This upright board closes the left of a tall display cabinet and carries half its load, about 1.4 kN, to the floor, in rooms with dry winters and damp summers; 120 are needed a year. Measured from its inner face, the case's front and the floor, it takes six 24 mm boards with upper faces at 140, 570, 996, 1,276, 1,550 and 1,944, a back at depth 358 to 370 and a base rail at 336 to 358, up to 116 high, all reaching 10 past the inner face. A stile with a 22 mm rebate covers its front edge at depth 22; mouldings on the outer face, up to 2,000 high, take 4 mm screws at depths 70 and 300, heights 52 and 1,972, and the boards' ends have pilot holes at depths 70, 195 and 320, height 1,932, and depth 347, heights 35 and 70.

The load is small for so wide a board: at the housings 12 mm of thickness remains, and 1,430 N over 12 × 348 mm is 0.34 N/mm². Edge-glued pine, 22 thick with its grain upright, is therefore enough, and it moves in depth together with the boards glued into it.

Every groove is routed from the inner face. The housings are 10 deep and 24.2 high, which gives the boards 0.2 mm for glue. They run right through, because the stile hides their front ends and the back hides their rear ones.

The mouldings' grain runs across this board's. Their front screws get round holes, while the rear ones get slots with 6 mm of travel. A 1 % change over the 230 mm between them is 2.3 mm, and the slots allow 3 either way. These heads are countersunk inside. The five holes for the screws into the top and base rail are countersunk outside, where the mouldings cover them.

The model, in CadQuery:

```python
"""Left side. Inner face at x = 0, housed for the boards and the base rail, rebated for the back."""

import cadquery as cq

HEIGHT = 2000
DEPTH = 370
FIT = 0.2
SIDE_T, BOARD_T, HOUSING = 22, 24, 10
LOW_SHELF_Z, MID_SHELF_Z = 570, 996  # upper faces
TOP_TIE_Y, BASE_TIE_Z = (70, 195, 320), (35, 70)  # screws through the sides, under cornice and plinth
BACK_T = 12
FRAME_T = 30
FRAME_REBATE = 8
SILL_Z = 140
CORNICE_H = 80
RETURN_SCREW_Y, RETURN_SCREW_Z = (70, 300), 52
SLOT_W, SLOT_TRAVEL = 5, 6  # the rear screws slide as the side moves
GAP = 2
BOTTOM_RAIL_W = 80
LOCK_RAIL_W = 170
BAR_W = 24
PANEL_SIGHT, PANE_SIGHT, PANES = 610, 250, 3
LIP_W = 9
CASE_SCREW = (4, 35)
CLEAR = {CASE_SCREW: 4.5}
BACK_Y = DEPTH - BACK_T
BASE_H = SILL_Z - BOARD_T  # the deck lies level with the sill
CORNICE_Z = HEIGHT - CORNICE_H
TOP_Z = CORNICE_Z + BOARD_T  # the top is housed behind the cornice
SIDE_SCREW_Z = (RETURN_SCREW_Z, CORNICE_Z + RETURN_SCREW_Z)
DOOR_Z = SILL_Z + GAP
LIGHT_H = PANE_SIGHT + 2 * LIP_W  # between the lands
LOCK_LAND = (BOTTOM_RAIL_W + PANEL_SIGHT + LIP_W, BOTTOM_RAIL_W + PANEL_SIGHT + LOCK_RAIL_W - LIP_W)
PANE_Z = [LOCK_LAND[1] + LIGHT_H / 2 + i * (PANE_SIGHT + BAR_W) for i in range(PANES)]
BAR_LANDS = [(low + LIGHT_H / 2, high - LIGHT_H / 2) for low, high in zip(PANE_Z, PANE_Z[1:])]
SHELF_Z = [LOW_SHELF_Z, MID_SHELF_Z] + [DOOR_Z + top + LIP_W for _, top in BAR_LANDS]  # two lie behind the bars
BOARD_Z = [SILL_Z, *SHELF_Z, TOP_Z]
TIES = [(y, TOP_Z - BOARD_T / 2) for y in TOP_TIE_Y] + [(BACK_Y - SIDE_T / 2, z) for z in BASE_TIE_Z]


def block(xs, ys, zs):
    """A box between two values on each axis."""
    return cq.Workplane("XY", origin=(xs[0], ys[0], zs[0])).box(
        xs[1] - xs[0], ys[1] - ys[0], zs[1] - zs[0], centered=False
    )


front, rear = RETURN_SCREW_Y
head = 2 * CASE_SCREW[0]
inner = cq.Workplane("YZ")
outer = cq.Workplane("ZY", origin=(-SIDE_T, 0, 0))  # local x runs up the side

part = block((-SIDE_T, 0), (FRAME_T - FRAME_REBATE, DEPTH), (0, HEIGHT))
for z in BOARD_Z:
    part = part.cut(block((-HOUSING, 0), (0, DEPTH), (z - BOARD_T, z + FIT)))
part = part.cut(block((-HOUSING, 0), (BACK_Y, DEPTH), (0, HEIGHT)))
part = part.cut(block((-HOUSING, 0), (BACK_Y - SIDE_T, BACK_Y), (0, BASE_H)))
part = (
    part.copyWorkplane(inner)
    .pushPoints([(front, z) for z in SIDE_SCREW_Z])
    .cskHole(CLEAR[CASE_SCREW], head, 90)
)
part = (
    part.copyWorkplane(outer)
    .pushPoints([(z, y) for y, z in TIES])
    .cskHole(CLEAR[CASE_SCREW], head, 90)
)
for width, depth, taper in (SLOT_W, SIDE_T, None), (head, head / 4, 45):  # countersunk slots
    part = (
        part.copyWorkplane(inner)
        .pushPoints([(rear, z) for z in SIDE_SCREW_Z])
        .slot2D(SLOT_TRAVEL + width, width)
        .cutBlind(-depth, taper=taper)
    )

result = part
```
